- Job: closes the back edge of a kiosk cabinet and carries its large service door. 300 a year.
- Datum: x to the right seen from the front, z up from the floor, mm.
- Cabinet shell: 2 mm steel. The part fits inside it, x 2 to 1,338 and z 22 to 1,698, with corner radii 58 (upper left), 148 (lower left), 108 (upper right), 53 (lower right).
- Door: about 35 kg; covers x 30 to 1,290, z 125 to 1,625. Weld-on hinge halves, 50 long, have their axis at x 20 and their tops at z 400 and 1,350. Centre of mass 640 from the hinge axis.
- Two lugs on the door, tops at z 1,608.5, must catch under an edge of this part.
- Lock cam: tip at x 1,272, z 900; needs a catch.
- Also carries: M8 door switch (1,274, 855); two 22 mm buttons (1,314, 1,500 and 1,440); M16 cable gland (760, 98); M6 earth stud (800, 98).
- Indoors; access to the electrics behind it should be as wide as possible.

Everything here lies in one plane, so the part is a flat ring, laser-cut from 2 mm DC01, welded into the shell and then powder-coated.

The opening is 1,230 x 1,480 mm with 20 mm corners. The door laps it by 15 mm at the sides and top and by 5 mm below. Its top edge at z 1,610 leaves 1.5 mm over the lugs. The right strip is 63 mm wide, since the buttons sit beside the door; the left one needs only 43 mm.

At z 840 to 940 a tab stands 14 mm into the opening. The lock's cam laps it by 11 mm, and the door switch has its hole in the same tab.

With the door open at a right angle, each hinge pulls with 35 x 9.81 x 640 / 950 = 231 N, 18 mm from the shell's weld. Over the hinge's 50 mm alone that is 231 x 18 / 33.3 = 125 MPa. The strip above and below shares it, so 2 mm is enough.

The model, in CadQuery:

```python
"""Rear frame."""

import cadquery as cq

WIDTH, DEPTH, BOTTOM, TOP = 1340, 630, 20, 1700
T = 2  # cabinet sheet
R_TOP_LEFT = 60
R_LOW_LEFT = 150
R_TOP_RIGHT = 110
R_LOW_RIGHT = 55
REAR_WAY = (660, 870, 1230, 1480, 20)
REAR_LOCK = (1222, 900)
LOCK_CAM = 50
STOP_BUTTON, RESET_BUTTON, BUTTON_D = (1314, 1500), (1314, 1440), 22  # standard 22 mm buttons on the back, reached from the right side
REAR_SWITCH = (1274, REAR_LOCK[1] - 45)
MAINS_GLAND = (760, 98)
EARTH_STUD = (800, 98)


def back():
    """The cabinet's back face, drawn on in (x, z); extrusions go into the sheet."""
    return cq.Workplane("XZ", origin=(0, DEPTH, 0))


def oblong(x0, x1, z0, z1):
    """A rectangular piece of the back sheet."""
    return back().center((x0 + x1) / 2, (z0 + z1) / 2).rect(x1 - x0, z1 - z0).extrude(T)


def pane(shape):
    """A round-cornered opening (middle, middle, width, height, radius)."""
    x, z, w, h, r = shape
    return oblong(x - w / 2, x + w / 2, z - h / 2, z + h / 2).edges("|Y").fillet(r)


def holes_y(d, points):
    return back().pushPoints(points).circle(d / 2).extrude(T)


# the cabinet's outline, drawn in by the sheet
frame = (
    oblong(T, WIDTH - T, BOTTOM + T, TOP - T)
    .edges("|Y and <X and >Z").fillet(R_TOP_LEFT - T)
    .edges("|Y and <X and <Z").fillet(R_LOW_LEFT - T)
    .edges("|Y and >X and <Z").fillet(R_LOW_RIGHT - T)
    .edges("|Y and >X and >Z").fillet(R_TOP_RIGHT - T)
)

# keeper of the lock's cam
keeper = (
    oblong(REAR_LOCK[0] + LOCK_CAM - 11, WIDTH - 40, REAR_LOCK[1] - 60, REAR_LOCK[1] + 40)
    .edges("|Y").fillet(4)
)

result = (
    frame
    .cut(pane(REAR_WAY))
    .union(keeper)
    .cut(holes_y(8.3, [REAR_SWITCH]))
    .cut(holes_y(BUTTON_D + 0.3, [STOP_BUTTON, RESET_BUTTON]))
    .cut(holes_y(16.3, [MAINS_GLAND]))
    .cut(holes_y(6, [EARTH_STUD]))
)
```
